- A power board, 36 mm square, hangs 3 mm below a flat deck in a small electric aircraft. Solder ends on its upper face carry battery voltage. This part keeps them from ever touching the deck.
- Datum: the board's centre. The solder ends lie at (±4.5, 13.5), (±15, ±3), (±15, ±7.6), and from x -6 to 6 at y -15.5.
- Four spacers, 5 mm across, on a 30.5 mm square, must bear directly on the deck.
- Aluminium arms begin about 24 mm fore and aft of the centre.
- It must stay put under vibration, before and after the board is fitted.
- 3,000 a year.

Only 3 mm is available, so I use 0.5 mm polyester film, which leaves 2.5 mm for the solder ends. It is self-adhesive and goes onto the deck before the board, so it needs no fixings.

A full square would need four holes lined up with the spacers. I cut the corners away instead and make a cross, 38 mm overall with arms 24 mm wide. Its inner corners lie 12 mm from the centre lines, and the spacers begin at 12.75 mm, so they stand directly on the deck even if the film is stuck on slightly out of place. The cross still covers every solder end: the outermost, at (15, 7.6) and (6, -15.5), fall well inside its arms. It reaches 1 mm past the board's edges and stops short of the aluminium arms. A simple steel-rule die blanks it, with 1 mm corner radii.

CAD program (OpenSCAD, mm):

```openscad
// Insulator.

$fn = 96;

insulator = [38, 24];
insulator_t = 0.5;
corner_r = 1;

// A cross, clear of the power board's spacers.
module insulator_outline() {
    // Round the inner and outer corners alike.
    offset(r = corner_r)
        offset(r = -2 * corner_r)
            offset(delta = corner_r) {
                square(insulator, center = true);
                square([insulator[1], insulator[0]], center = true);
            }
}

linear_extrude(height = insulator_t)
    insulator_outline();
```
